A therapy table's base has two long side beams, tied together by four cross members that also carry the lifting columns.

- The side beams' inner faces are 952.5 mm apart. Through each come two M8 screws, 19.05 mm above and below the member's centre, projecting 24 mm.
- Measured from mid-length, a column cradle hangs from the underside by M8 screws at ±80 mm.
- Two of the four also take castor plates below, by M8 screws at ±400 mm.
- On top, a cable trough is held by an M6 screw at -316 mm, and some members take an M4 cable clip at 140 mm.
- Worst load: 1375 N down through the cradle screws, with a tilting moment of 380 N m along the member.
- Dry indoor use, wiped with disinfectant.
- 96 a year, all interchangeable.

Fixings come from below and above, at places that differ between members, yet all must be interchangeable. A slotted profile answers that: slot nuts go wherever a bracket needs them, and the bar itself has no side holes.

I take 76.2 x 38.1 mm 6063-T6 profile and stand it on edge. The end reaction is 1375 / 2 + 380 / 0.9525 = 1086 N, which gives 430 N m at the cradle screw. The section's modulus is about 18 cm³, so the stress is about 24 MPa.

The bar is sawn to 952.5 mm. Its two cores already lie 38.1 mm apart, where the side beams' screws arrive, so each end needs only M8 threads. They are 30 mm deep for screws that enter 24 mm. Black anodising stands up to wiping.

The model, in build123d:

```python
"""Cross member. It is drawn along z, with mid-length at z = 0; as fitted, x points up, so UP and DOWN here run along the bar."""

import math
from typing import NamedTuple
from build123d import *

UP = (0, 0, 1)
DOWN = (0, 0, -1)
BOTH = (-1, 1)
ON = (Align.CENTER, Align.CENTER, Align.MIN)
PITCH = {3: 0.5, 4: 0.7, 5: 0.8, 6: 1, 8: 1.25, 12: 1.75}
DRILL_POINT = 118
LEAD_IN = 0.4
CELL = 38.1
BAR, PORT = 2 * CELL, CELL / 2  # face of two cells; a slot or screw port from the face's middle
SLOT_W, SLOT_LIP, SLOT_DEPTH, SLOT_ROOM, SLOT_FLOOR = 8.1, 4.5, 12.2, 20, 10
PORT_D, PROFILE_WALL, PROFILE_R, CORNER_VOID, PORT_THREAD = 6.8, 2.5, 3, 4.5, 30
CLEAR_W = 914.4
POST_X = CLEAR_W / 2 + CELL
CROSS_L = 2 * POST_X - CELL


class Bore(NamedTuple):
    """A hole from its mouth along a direction. Kinds: drill, tap, ream, flat (a flat floor), seat (a close fit with a flat floor), sink."""
    at: tuple
    along: tuple
    d: float
    depth: float
    kind: str = "drill"
    blind: bool = False
    pitch: float = 0

    @property
    def pilot(self):
        """Diameter and depth of the drill that goes first."""
        if self.kind == "tap":
            return round(self.d - self.pitch + 0.01, 1), self.depth + 3 * self.pitch * self.blind
        if self.kind == "ream":
            return round(self.d - 0.2, 1), self.depth + 1 * self.blind
        return self.d, self.depth


def bores(mouths, along, d, depth, kind="drill", blind=False, pitch=0):
    return [Bore(tuple(at), along, d, depth, kind, blind, pitch or (PITCH[d] if kind == "tap" else 0)) for at in mouths]


def cut(holes):
    """Cuts the holes in the part that is being built; close fits get their lead-in."""
    for hole in holes:
        with Locations(Plane(hole.at, z_dir=hole.along)):
            if hole.kind == "sink":
                Cone(hole.d / 2, 0, hole.depth, align=ON, mode=Mode.SUBTRACT)
                continue
            Cylinder(hole.d / 2, hole.depth, align=ON, mode=Mode.SUBTRACT)
            if hole.kind in ("ream", "seat"):
                Cone(hole.d / 2 + LEAD_IN, hole.d / 2 - LEAD_IN, 2 * LEAD_IN, align=ON, mode=Mode.SUBTRACT)
            if hole.blind:
                d, depth = hole.pilot
                Cylinder(d / 2, depth, align=ON, mode=Mode.SUBTRACT)
                with Locations((0, 0, depth)):
                    Cone(d / 2, 0, d / 2 / math.tan(math.radians(DRILL_POINT / 2)), align=ON, mode=Mode.SUBTRACT)


def outline(points, plane=Plane.XY):
    """A closed sketch through (x, y) or (x, y, corner radius)."""
    with BuildSketch(plane) as shape:
        with BuildLine():
            Polyline([p[:2] for p in points], close=True)
        make_face()
        for x, y, r in (p for p in points if len(p) > 2 and p[2]):
            fillet(shape.vertices().sort_by_distance((x, y, 0))[0], r)
    return shape.sketch


def profile_section(rows):
    """T-slot profile, two cells wide and one or two high."""
    half_h, neck, slant = rows * PORT, PORT - SLOT_DEPTH, (SLOT_ROOM - SLOT_FLOOR) / 2
    half = [(SLOT_W / 2, 0), (SLOT_W / 2, -SLOT_LIP), (SLOT_ROOM / 2, -SLOT_LIP), (SLOT_ROOM / 2, slant - SLOT_DEPTH), (SLOT_FLOOR / 2, -SLOT_DEPTH)]
    slot = outline([(-x, y) for x, y in half[::-1]] + half)
    ports_y = (-PORT, PORT) if rows == 2 else (0,)
    quarter = [(neck, half_h - PROFILE_WALL), (neck, half_h - SLOT_DEPTH + slant - 1), (SLOT_DEPTH, half_h - 2 * neck)]
    if rows == 2:
        quarter.append((SLOT_DEPTH, SLOT_DEPTH + PROFILE_WALL))
        quarter += [(y, x) for x, y in quarter[::-1]]
    side = quarter + [(x, -y) for x, y in quarter[::-1]]
    with BuildSketch() as section:
        RectangleRounded(BAR, 2 * half_h, PROFILE_R)
        with Locations(*[Location((x, s * half_h), 90 - 90 * s) for x in (-PORT, PORT) for s in BOTH], *[Location((s * CELL, y), -90 * s) for y in ports_y for s in BOTH]):
            add(slot, mode=Mode.SUBTRACT)
        with Locations(*[(x, y) for x in (-PORT, PORT) for y in ports_y]):
            Circle(PORT_D / 2, mode=Mode.SUBTRACT)
        with GridLocations(BAR - 2 * CORNER_VOID, 2 * half_h - 2 * CORNER_VOID, 2, 2):
            Rectangle(CORNER_VOID, CORNER_VOID, mode=Mode.SUBTRACT)
        add(outline([(-x, -y) for x, y in side[::-1]] + side[::-1]), mode=Mode.SUBTRACT)
    return section.sketch


def ports(rows, z, along):
    return bores([(x, y, z) for x in (-PORT, PORT) for y in ((-PORT, PORT) if rows == 2 else (0,))], along, 8, PORT_THREAD, "tap")


CROSS_MEMBER_HOLES = ports(1, -CROSS_L / 2, UP) + ports(1, CROSS_L / 2, DOWN)
rows = 1
start = -CROSS_L / 2
length = CROSS_L
holes = CROSS_MEMBER_HOLES

with BuildPart() as bar:
    extrude(Pos(0, 0, start) * profile_section(rows), length, dir=UP)
    cut(holes)

result = bar.part
```
